Some chips cling to the cleats of a conveyor belt after it has tipped its load. This part hangs them up at the rear edge of the discharge, so that they drop into the bin instead of riding back into the machine.

Heights are from a level row of four M6 screws, at 45 and 135 mm either side of the centreline. The screws pass through an upright steel lip whose top is 10 mm above the row. The neck's floor is 15 mm below the row. A steel bar 20 mm high clamps the part against the lip. Round each screw a steel bush, 13 mm in diameter and 3 mm long, sets the clamped thickness.

The cleats' tips pass 94 mm above the row at 51 mm/s, and now and then backward. The casing walls are 362 mm apart. On the side toward the tail, 7 mm behind this part, the edge of a steel liner stands 83 mm above the row; from there the liner rises to 90 mm. The belt has 1.3 kN of pull to spare before its clutch slips. A nest of chips must be able to push past without stalling the belt. Water-based coolant drips on it all day. One per machine, 150 a year.

A stiff edge would catch a nest and load the belt, whichever way it runs. A rubber one strips loose chips and gives way to big ones. On the belt's usual way it leans 7 mm, onto the liner's edge, and then only the few millimetres above that edge fold over. With a modulus of 5 MPa that takes about 0.4 kN at most, even across the whole width, so the belt doesn't stall. NBR stands up to coolant and any oil in it. The flap is cut flat from 4 mm sheet, with no tooling.

The top edge is 90 mm above the screws, so as cut it lies about 4 mm under the cleats. Clamping lifts it by up to 2.5 mm, because the squeezed rubber creeps out above and below the 20 mm bar (20 x 1 / 2 / 4). About 2 mm is left, so the cleats don't wear it, while anything hanging lower is caught. The flap is 360 mm wide, 1 mm short of each wall. It reaches 11 mm below the screws, just past the clamping bar and 4 mm off the floor, of which at least 1.5 mm is left once it is clamped.

The 3 mm bushes squeeze the 4 mm rubber by a quarter, which grips it along the whole bar while the screws tighten on steel. The four holes are 14 mm in diameter, so the squeezed rubber has some room to bulge toward the 13 mm bushes.

CAD program (FreeCAD, mm):

```python
"""Scraper flap. It strips the chips that hang from the returning cleats, just clear of them. Its screws lie along y at z = 0."""

import FreeCAD as App
import Part
from FreeCAD import Vector

HALF = 184
SHEET = 3
INSIDE = HALF - SHEET
NECK_Z = 1097
FLAP_T, FLAP_TOP, FLAP_YS, FLAP_SCREW_Z = 4, 1205, (-135, -45, 45, 135), NECK_Z + 18
FLAP_HOLE = 14

flap = Part.makeBox(
    FLAP_T,
    2 * (INSIDE - 1),
    FLAP_TOP - FLAP_SCREW_Z + 11,
    Vector(-FLAP_T, 1 - INSIDE, -11),
)
holes = [
    Part.makeCylinder(FLAP_HOLE / 2, FLAP_T + 2, Vector(-FLAP_T - 1, y, 0), Vector(1, 0, 0))
    for y in FLAP_YS
]
flap = flap.cut(holes)

result = flap
Part.show(result)
```
